A small gearmotor, 23.2 x 12.5 mm in plan, centred at x 5.4, needs a section to hold its motor and gears. Heights are from its bottom, x from the output axis. The motor, 10 mm round with flats 8 apart and a 3 mm bush, stands at x 11.6, face at 14.4. A 1.2 mm gear pin at x 6.2 spans 12.3 to 26.3. At x 0 a bush (shank 3 x 3, flange 4.6 x 0.8) seats at 14.6 and takes 13 N sideways from a shaft ending at 10.4. These centres must hold within 0.03. The lowest gear starts at 15.65. The top cover closes at 15 around a 21.2 x 10.5 room with a screw post in each corner, 17.4 and 6.8 between posts, and its pin seat opens at 24.9. The bottom cover meets a plane that is at 4.5 in the middle and rises at 6 degrees toward -x. Four 1 mm screws pass through, 20.2 x 9.6 apart. Pupils should see inside. 20,000 a year.

Clear ABS lets pupils look in, and at this volume it is injection moulded. The three centres decide how the mould is built: the pins that form the motor, gear-pin and bush seats all stand in the same mould half, so a shift between halves cannot move them apart. All three seats are 0.02 mm tight, which takes out the play.

The gear deck's top is at 15.4. Below it a pocket with flats keys the motor, and two bosses give the pin and the bush depth; the pin sits 3.25 mm deep.

A low spigot locates the top cover with 0.03 mm a side. At both ends it rises as tongues to 16.5. They enter the cover 1.5 mm before it closes, while the gear pin meets its seat at 1.4 mm, so the cover is guided first. The screw holes are cored from both ends, which halves the length of each core pin.

CAD program (build123d, mm):

```python
"""Middle case."""

import math
from build123d import *

CASE_L, CASE_W, CASE_R, EDGE_R = 23.2, 12.5, 0.8, 0.4  # 9 g servo case
WALL = 1.1
DRAFT = 0.6
LEAD_IN = 0.3
GEAR_ROOM = 0.1  # the top cover's sides are so much thinner, to clear the wheels
SHAFT_OFF = 5.4  # from the output shaft to the middle of the case
LOW_SEAM, SEAM_SLANT, HIGH_SEAM = 4.5, 6, 15  # the low seam, at the middle of the case, rises toward -x
MOTOR_FACE = 14.4
GEAR_DECK = 15.4
SPIGOT_TOP = 16.5
SPIGOT_PLAY = 0.03
END_PLAY = 0.1
GRIP = 0.02  # of the press fits, on the diameter
CASE_SCREW_X = 20.2
CASE_SCREW_Y = 9.6
CASE_SCREW_HOLE = 1.2
POST_R = 1.5
MOTOR_D = 10
MOTOR_FLATS = 8
MOTOR_PLAY = 0.1
BUSH_D = 3
PIN_X, MOTOR_X = 6.2, 11.6  # the gear pin's and the motor's axis
PIN_D = 1.2
PIN_L = 14
GEAR_PIN_TOP, OUTPUT_PIN_TOP, THRUST_D = 26.3, 24.4, 2.6
PARTITION, BAY_ROOF = 1.4, 13.9
CARRIER_D = 3
CARRIER_FLANGE_D = 4.6
CARRIER_FLANGE_T = 0.8
FIRST_GEAR = (15.65, 16.6, 18.3)
PIN_BOSS_R = PIN_D / 2 + WALL
GEAR_PIN_FOOT, OUTPUT_PIN_FOOT = GEAR_PIN_TOP - PIN_L, OUTPUT_PIN_TOP - PIN_L
CARRIER_SEAT = GEAR_DECK - CARRIER_FLANGE_T
CARRIER_FLOOR = OUTPUT_PIN_FOOT - END_PLAY
CARRIER_RECESS_D = CARRIER_FLANGE_D + 2 * LEAD_IN
SEAM = Location((SHAFT_OFF, 0, LOW_SEAM), (0, SEAM_SLANT, 0))
SEAM_FOOT, SEAM_HEAD = (LOW_SEAM + i * (CASE_L / 2 + EDGE_R) * math.tan(math.radians(SEAM_SLANT)) for i in (-1, 1))
CASE_SCREWS = [(SHAFT_OFF + i * CASE_SCREW_X / 2, j * CASE_SCREW_Y / 2) for i in (-1, 1) for j in (-1, 1)]
LOW, HIGH = (Align.CENTER, Align.CENTER, Align.MIN), (Align.CENTER, Align.CENTER, Align.MAX)


def tan(degrees):
    return math.tan(math.radians(degrees))


def outline(corners):
    """A face through corners (x, y) or (x, y, radius)."""
    clockwise = sum(a[0] * b[1] - a[1] * b[0] for a, b in zip(corners, [*corners[1:], corners[0]])) < 0
    with BuildSketch(mode=Mode.PRIVATE) as face:
        Polygon(*[c[:2] for c in (corners[::-1] if clockwise else corners)], align=None)
        for x, y, radius in (c for c in corners if len(c) == 3 and c[2]):
            fillet(face.vertices().sort_by_distance((x, y, 0))[0], radius)
    return face.sketch.face()


def both_sides(half):
    """The corners of one side, then their mirror image about the x axis."""
    return half + [(c[0], -c[1], *c[2:]) for c in reversed(half)]


def bore(d, depth, lead_in=LEAD_IN):
    """What a bore takes away, from its chamfered mouth at z = 0 upward."""
    with BuildPart(mode=Mode.PRIVATE) as room:
        Cylinder(d / 2, depth, align=LOW)
        Cone(d / 2 + lead_in, d / 2, lead_in, align=LOW)
    return room.part


def downward(x, z):
    return Location((x, 0, z), (180, 0, 0))


def case_plan(inset=0):
    with BuildSketch(mode=Mode.PRIVATE) as plan:
        with Locations((SHAFT_OFF, 0)):
            RectangleRounded(CASE_L - 2 * inset, CASE_W - 2 * inset, CASE_R)
    return plan.sketch.face()


def room_side(play=0):
    """One side of the room inside the walls, from tail to motor end, with a screw post left in each corner."""
    a, b = CASE_L / 2 - WALL - play, CASE_W / 2 - WALL - play
    x, y, r = CASE_SCREW_X / 2 - POST_R - play, CASE_SCREW_Y / 2 - POST_R - play, POST_R + play
    return [(SHAFT_OFF - a, y), (SHAFT_OFF - x, y, r), (SHAFT_OFF - x, b), (SHAFT_OFF + x, b), (SHAFT_OFF + x, y, r), (SHAFT_OFF + a, y)]


def room_plan(play=0):
    return outline(both_sides(room_side(play)))


def bay_plan():
    """Where a servo has its potentiometer: from the tail posts to the partition."""
    return outline(both_sides([*room_side()[:3], (MOTOR_X - MOTOR_FLATS / 2 - PARTITION, CASE_W / 2 - WALL, CASE_R)]))


def motor_plan(play=0):
    with BuildSketch(mode=Mode.PRIVATE) as plan:
        Circle((MOTOR_D + play) / 2)
        Rectangle(MOTOR_FLATS + play, 2 * MOTOR_D, mode=Mode.INTERSECT)
    return plan.sketch.face()


def drafted(plan, wide, narrow, radius=0):
    """A prism that has the plan, symmetric about x, at one height and narrows to the other, where its edge may be rounded."""
    with BuildPart(mode=Mode.PRIVATE) as prism:
        extrude(plan, amount=abs(narrow - wide), taper=DRAFT)
        if radius:
            fillet(prism.faces().sort_by(Axis.Z)[-1].edges(), radius)
    return Location((0, 0, wide), (0 if narrow > wide else 180, 0, 0)) * prism.part


def lean(height):
    return height * tan(DRAFT)


half, (tail, across) = (HIGH_SEAM - SEAM_FOOT) / 2, room_side(SPIGOT_PLAY - GEAR_ROOM)[0]
with BuildPart() as case:
    add(drafted(case_plan(), SEAM_FOOT, HIGH_SEAM))
    with BuildSketch(Plane.XY.offset(HIGH_SEAM)):  # spigot for the top cover
        add(room_plan(SPIGOT_PLAY - GEAR_ROOM))
    extrude(amount=GEAR_DECK - HIGH_SEAM)
    with Locations((tail + WALL / 2, 0, GEAR_DECK), (2 * SHAFT_OFF - tail - WALL / 2, 0, GEAR_DECK)):  # they guide the cover before it meets the gear pin
        Box(WALL, 2 * across, SPIGOT_TOP - GEAR_DECK, align=LOW)
    chamfer(case.edges().group_by(Axis.Z)[-1], LEAD_IN)
    add(drafted(bay_plan(), SEAM_FOOT, BAY_ROOF), mode=Mode.SUBTRACT)
    for x, radius, floor in ((PIN_X, PIN_BOSS_R, GEAR_PIN_FOOT), (0, CARRIER_D / 2 + WALL, CARRIER_FLOOR)):  # bosses of gear pin and carrier
        with Locations((x, 0, BAY_ROOF)):
            Cone(radius - lean(BAY_ROOF - floor + WALL), radius, BAY_ROOF - floor + WALL, align=HIGH)
    with Locations((MOTOR_X, 0)):
        add(drafted(motor_plan(MOTOR_PLAY + 2 * lean(MOTOR_FACE - SEAM_FOOT)), SEAM_FOOT, MOTOR_FACE, EDGE_R), mode=Mode.SUBTRACT)
    with Locations((PIN_X, 0, GEAR_DECK)):  # the first gear's thrust pad
        Cylinder(THRUST_D / 2, FIRST_GEAR[0] - END_PLAY - GEAR_DECK, align=LOW)
    with Locations((0, 0, GEAR_DECK)):
        Hole(CARRIER_RECESS_D / 2, CARRIER_FLANGE_T)
    # Motor bush, gear pin and carrier are pressed into their seats
    with Locations((MOTOR_X, 0, MOTOR_FACE)):
        add(bore(BUSH_D - GRIP, GEAR_DECK - MOTOR_FACE), mode=Mode.SUBTRACT)
    for x, d, mouth, floor in ((PIN_X, PIN_D, FIRST_GEAR[0] - END_PLAY, GEAR_PIN_FOOT), (0, CARRIER_D, CARRIER_SEAT, CARRIER_FLOOR)):
        with Locations(downward(x, mouth)):
            add(bore(d - GRIP, mouth - floor), mode=Mode.SUBTRACT)
    with Locations(*[(x, y, SEAM_FOOT + half) for x, y in CASE_SCREWS]):  # cored from both ends
        for align, ends in ((LOW, (0, lean(half))), (HIGH, (lean(half), 0))):
            Cone(CASE_SCREW_HOLE / 2 + ends[0], CASE_SCREW_HOLE / 2 + ends[1], half, align=align, mode=Mode.SUBTRACT)
    split(bisect_by=Plane(SEAM), keep=Keep.TOP)

result = case.part
```
